We need the moving block of a ball screw axis, guide and nut in one. Heights are over the rail's underside; x = 0 is the middle, and y runs along the rail from the block's middle.

- Guide: 4 mm balls, one row a side at x = ±20.3, height 16.5, in a rail channel 42 mm wide. They go back through the block at x = ±13.3.
- Screw: 12 mm, axis at 22; 2.381 mm balls on a 12.4 mm circle, right-hand, lead 5.
- A plastic ball return, 26 by 24 mm, enters from below up to height 13.2. Its 4.9 mm legs stand diagonally, at x = 6.2, y = 8.85 and at x = -6.2, y = -8.85, up to the axis. Two M2.5 screws at x = ±9, y = 0 hold it.
- Each end takes a cap and a wiper sleeve, 15.3 mm across, that reaches 7.5 mm in. The cap has two M2.5 screws at x = ±17, height 23, two M2 screws at x = ±16.5, height 28.5, and two 1.85 mm pins, 2 mm long, at x = ±8.6, height 14.4. Its grease port is at height 27, at x = 11 on the -y end and x = -11 on the other.
- Load: 30 kg on four M5 screws, 30 by 30; thrust 1,070 N. A sensor flag has two M2.5 screws 30 mm apart.
- Load face no higher than 40, length up to 60 mm.
- 10,000 a year.

Both sets of balls roll directly on this block, so it needs a hard skin over a tough core. It is forged from 16MnCr5, machined, case hardened, then ground and lapped.

It is 51 mm long, which puts about 12 balls in each guide row. The raceways ease off by 0.02 mm over their last 4 mm, so a ball takes up its load gradually; the 43 mm between hold the 10 or 11 balls that carry fully. Between a raceway and its 4.4 mm return hole 2.3 mm of steel remains. The flanks are 39.4 mm apart and clear the channel by 1.3 mm a side.

The nut's bore is 12.8 mm over the middle 24 mm, enough for 3.5 turns between the return's legs. Beyond that it opens to 15.4 mm for the wiper sleeves.

The load face is at 33 mm. A middle strip lies 1 mm lower, so only four pads have to be ground flat, and the flag sits in pockets 2 mm deep, out of the load plate's way. That holds for a 0.5 mm flag under button heads 1.4 mm high, 1.9 mm in all; a cap screw's 2.5 mm head would stand proud. Between the pockets the strip is 1 mm above their floors, so a flag on both screws has to be cranked over it.

The model, in build123d:

```python
"""Carriage."""

import math
from build123d import *

SIDES = (-1, 1)
PITCH = {2: 0.4, 2.5: 0.45, 3: 0.5, 4: 0.7, 5: 0.8}  # ISO 261 coarse threads
DRILL_POINT = 118
EDGE = 0.5
LEAD_IN = 0.3
AXIS_Z = 22
GUIDE_BALL, ROW_X, ROW_Z = 4, 20.3, 16.5
ARCH_R, CONTACT_ANGLE = 2.12, 45
VEE, VEE_R = 1.88, 0.5  # from the ball's centre to the flats that relieve root and lips, and leave a land on each flank
CROWN, CROWN_L = 0.02, 4  # the carriage's raceways ease off toward their ends
MOUTH_D = 4.8  # chamfer at the ends of raceways and return holes, wider than the turns
TURN_R, TURN_BORE = 3.5, 4.4
RETURN_X = ROW_X - 2 * TURN_R
LEAD = 5
NUT_BALL, BALL_CIRCLE_R, GROOVE_R = 2.381, 6.2, 1.26  # 3/32 inch balls
LEAD_ANGLE = math.degrees(math.atan2(LEAD, 2 * math.pi * BALL_CIRCLE_R))
CREST_VEE_R, CREST_VEE_W = 5.6, 1.8  # tip of the 90 degree vee that breaks both lips of the screw's groove
NUT_BORE, NUT_L, NUT_RELIEF_D = 12.8, 24, 15.4
NUT_TURNS = 3.5
NUT_PHASE = LEAD / 2  # where the nut's groove passes the top
LEG_AHEAD = 0.1  # the screw's groove carries a ball so much further along before it lets go
LEGS = [(s * BALL_CIRCLE_R, s * (NUT_TURNS * LEAD / 2 + LEG_AHEAD)) for s in SIDES]  # the balls leave and enter on the tangent
LEG_D = 5
LEG_MOUTH_D = 3
LEG_MOUTH_ANGLE = 60
RETURN_Z = 11
RETURN_W, RETURN_L, RETURN_T, RETURN_R, RETURN_PLAY = 26, 24, 2.2, 3, 0.2  # both halves of the return
COVER_M = 2.5
COVER_DEPTH = 4
COVER_HOLES = [(s * 9, 0) for s in SIDES]
BODY_L, BODY_W, FLANK_W = 51, 41, 39.4
BODY_BOTTOM, BAND_Z, STRIP_Z, TOP_Z = 12, 29.5, 32, 33
STRIP_W, ROOT_R = 19, 0.5
FLAG_L, FLAG_X, FLAG_Z, FLAG_R = 15, 9, 31, 2
LOAD_M, LOAD_SPAN, LOAD_DEPTH, LOAD_SINK = 5, 30, 8, 6
FLAG_M, FLAG_DEPTH = 2.5, 3
CAP_M = 2.5
CAP_DEPTH = 4.5
CAP_HOLES = [(s * 17, 23) for s in SIDES]
FIX_M = 2
FIX_DEPTH = 4
FIX_HOLES = [(s * 16.5, 28.5) for s in SIDES]
PIN_D = 2
PIN_L = 2
CAP_PINS = [(s * 8.6, 14.4) for s in SIDES]
GREASE_X = 11
GREASE_Z = 27
GREASE_SINK = 5.5
GREASE_POCKET = 2


def both_sides(half):
    """A closed outline from its half on +x."""
    return [*half, *[(-x, *rest) for x, *rest in reversed(half)]]


def corners_at(section, *points):
    """The corners of a symmetric section at these points and their mirror images."""
    return [v for v in section.vertices() if any(math.dist((abs(v.X), v.Y), p) < 0.01 for p in points)]


def turned(profile):
    """A solid of revolution about z from (radius, z) corners."""
    with BuildPart() as part:
        with BuildSketch(Plane.XZ):
            Polygon(*profile, align=None)
        revolve(axis=Axis.Z)
    return part.part


def point_length(d):
    return d / 2 / math.tan(math.radians(DRILL_POINT / 2))


def core_depth(m, depth):
    """How deep the tap drill goes under a blind thread."""
    return depth + 1.6 * PITCH[m]


def drilled(d, depth, sink=None):
    """A blind hole down from z = 0, with its drill point and a chamfered mouth."""
    sink = sink or d + 2 * LEAD_IN
    return turned([(0, 0), (sink / 2, 0), (d / 2, (d - sink) / 2), (d / 2, -depth), (0, -depth - point_length(d))])


def tapped(m, depth, sink=None):
    """A blind thread down from z = 0, with the tap drill's run-on and a chamfered mouth."""
    sink, core, deep = sink or m + 2 * LEAD_IN, m - PITCH[m], core_depth(m, depth)
    return turned([(0, 0), (sink / 2, 0), (m / 2, (m - sink) / 2), (m / 2, -depth), (core / 2, -depth),
                   (core / 2, -deep), (0, -deep - point_length(core))])


def facing(side, y, spots):
    """Places (x, z) on a face across the rail at y that looks toward side * y."""
    return [Plane((x, y, z), x_dir=(1, 0, 0), z_dir=(0, side, 0)).location for x, z in spots]


def arch_centre(ball, radius):
    """How far an arch's flank has its centre from the ball's: back from the root, and aside."""
    shift, angle = radius - ball / 2, math.radians(CONTACT_ANGLE)
    return shift * math.cos(angle), shift * math.sin(angle)


def gothic_arch(x, y, toward, ball, radius):
    """Section of the raceway round a ball at x, y; its root points toward +x or -x."""
    back, aside = arch_centre(ball, radius)
    with BuildSketch() as arch:
        with Locations((x - toward * back, y - aside)):
            Circle(radius)
        with Locations((x - toward * back, y + aside)):
            Circle(radius, mode=Mode.INTERSECT)
    return arch.sketch


def row_vees(inset=0):
    """A square on its corner round each row of guide balls: half of it relieves the rail's raceway, half the carriage's."""
    with BuildSketch() as vees:
        with Locations(*[(s * ROW_X, ROW_Z) for s in SIDES]):
            RectangleRounded(2 * (VEE - inset), 2 * (VEE - inset), VEE_R, rotation=45)
    return vees.sketch


def groove_turn(outward):
    """One right-hand turn of the ball groove about z, from +x: -1 the screw's, 1 the nut's. Its arch stands square to the helix."""
    with BuildPart() as turn:
        with BuildLine():
            Helix(LEAD, LEAD, BALL_CIRCLE_R)
        with BuildSketch(Plane.XZ.rotated((LEAD_ANGLE, 0, 0))):
            add(gothic_arch(BALL_CIRCLE_R, 0, outward, NUT_BALL, GROOVE_R))
            if outward < 0:
                half = [(CREST_VEE_R, CREST_VEE_W / 2), (BALL_CIRCLE_R, CREST_VEE_W / 2 + BALL_CIRCLE_R - CREST_VEE_R)]
                Polygon(*[(r, -w) for r, w in half], *half[::-1], align=None)
        sweep(is_frenet=True)
    return turn.part


def mouth():
    """The chamfer at the end of a raceway or return hole, down from z = 0."""
    return turned([(0, 0), (MOUTH_D / 2, 0), (0, -MOUTH_D / 2)])


def along_axis(y=0):
    """Puts a turned piece on the screw's axis: its z along the rail, its x upward."""
    return Plane((0, y, AXIS_Z), x_dir=(0, 0, 1), z_dir=(0, 1, 0)).location


def body_outline(width, top):
    return [(FLANK_W / 2, BODY_BOTTOM), (FLANK_W / 2, BAND_Z), (width / 2, BAND_Z), *top]


def crown_stations():
    """Along a raceway of the carriage: y, and how far its flanks stand back there."""
    return [(-BODY_L / 2, CROWN), (CROWN_L - BODY_L / 2, 0), (BODY_L / 2 - CROWN_L, 0), (BODY_L / 2, CROWN)]


half, land = BODY_L / 2, NUT_L / 2
with BuildPart() as part:
    with BuildSketch(Plane.XZ) as section:
        Polygon(*both_sides(body_outline(BODY_W, [
            (BODY_W / 2, TOP_Z - LEAD_IN), (BODY_W / 2 - LEAD_IN, TOP_Z),
            (STRIP_W / 2 + LEAD_IN, TOP_Z), (STRIP_W / 2, TOP_Z - LEAD_IN), (STRIP_W / 2, STRIP_Z)])), align=None)
        fillet(corners_at(section, (STRIP_W / 2, STRIP_Z), (FLANK_W / 2, BAND_Z)), ROOT_R)
        with Locations(*[(s * RETURN_X, ROW_Z) for s in SIDES]):
            Circle(TURN_BORE / 2, mode=Mode.SUBTRACT)
        add(row_vees(), mode=Mode.SUBTRACT)
    extrude(amount=half, both=True)
    chamfer(part.edges().group_by(Axis.Z)[-1].filter_by(Axis.X), LEAD_IN)

    # Crowned raceways
    for side in SIDES:
        for y, eased in crown_stations():
            with BuildSketch(Plane.XZ.offset(-y)):
                add(gothic_arch(side * ROW_X, ROW_Z, -side, GUIDE_BALL + 2 * eased, ARCH_R + eased))
        loft(ruled=True, mode=Mode.SUBTRACT)

    # The ball nut, with a relief at each end
    relief, bore = NUT_RELIEF_D / 2, NUT_BORE / 2
    with Locations(along_axis()):
        add(turned([(0, -half), (relief + LEAD_IN, -half), (relief, LEAD_IN - half), (relief, -land), (bore, -land), (bore, land),
                    (relief, land), (relief, half - LEAD_IN), (relief + LEAD_IN, half), (0, half)]), mode=Mode.SUBTRACT)
    turn, reach = groove_turn(1), math.ceil((land + GROOVE_R + NUT_PHASE) / LEAD)
    for k in range(-reach, reach - 1):
        with Locations(along_axis(NUT_PHASE + k * LEAD)):
            add(turn, mode=Mode.SUBTRACT)

    # Seat of the ball return, the holes for its legs with a lead-in to the groove, and its screws
    with BuildSketch(Plane.XY.offset(RETURN_Z)):
        RectangleRounded(RETURN_W + 2 * RETURN_PLAY, RETURN_L + 2 * RETURN_PLAY, RETURN_R)
    extrude(amount=RETURN_T, mode=Mode.SUBTRACT)
    point = LEG_MOUTH_D / 2 / math.tan(math.radians(LEG_MOUTH_ANGLE / 2))
    with Locations(*LEGS):
        add(turned([(0, RETURN_Z), (LEG_D / 2, RETURN_Z), (LEG_D / 2, AXIS_Z), (LEG_MOUTH_D / 2, AXIS_Z), (0, AXIS_Z + point)]),
            mode=Mode.SUBTRACT)
    with Locations(*[Plane((x, y, RETURN_Z + RETURN_T), z_dir=(0, 0, -1)) for x, y in COVER_HOLES]):
        add(tapped(COVER_M, COVER_DEPTH), mode=Mode.SUBTRACT)

    # Load face
    with BuildPart(mode=Mode.SUBTRACT) as pockets:
        with BuildSketch(Plane.XY.offset(FLAG_Z)):
            with Locations(*[(s * (FLAG_X + BODY_W / 2), 0) for s in SIDES]):
                RectangleRounded(BODY_W, FLAG_L, FLAG_R)
        extrude(amount=TOP_Z - LEAD_IN - FLAG_Z)
        fillet(pockets.edges().group_by(Axis.Z)[0], ROOT_R)
        extrude(pockets.faces().group_by(Axis.Z)[-1], amount=2 * LEAD_IN, taper=-45)
    with Locations((0, 0, TOP_Z)), GridLocations(LOAD_SPAN, LOAD_SPAN, 2, 2):
        add(tapped(LOAD_M, LOAD_DEPTH, LOAD_SINK), mode=Mode.SUBTRACT)
    with Locations((0, 0, FLAG_Z)), GridLocations(LOAD_SPAN, 0, 2, 1):
        add(tapped(FLAG_M, FLAG_DEPTH), mode=Mode.SUBTRACT)

    # End faces
    for side in SIDES:
        with Locations(*facing(side, side * half, [(s * x, ROW_Z) for s in SIDES for x in (ROW_X, RETURN_X)])):
            add(mouth(), mode=Mode.SUBTRACT)
        with Locations(*facing(side, side * half, CAP_HOLES)):
            add(tapped(CAP_M, CAP_DEPTH), mode=Mode.SUBTRACT)
        with Locations(*facing(side, side * half, FIX_HOLES)):
            add(tapped(FIX_M, FIX_DEPTH), mode=Mode.SUBTRACT)
        with Locations(*facing(side, side * half, CAP_PINS)):
            add(drilled(PIN_D, PIN_L + EDGE), mode=Mode.SUBTRACT)

        # A pocket under the grease port leads into the cap's ways
        with Locations(*facing(side, side * half, [(-side * GREASE_X, GREASE_Z)])):
            add(drilled(TURN_BORE, GREASE_POCKET, GREASE_SINK), mode=Mode.SUBTRACT)

result = part.part
```
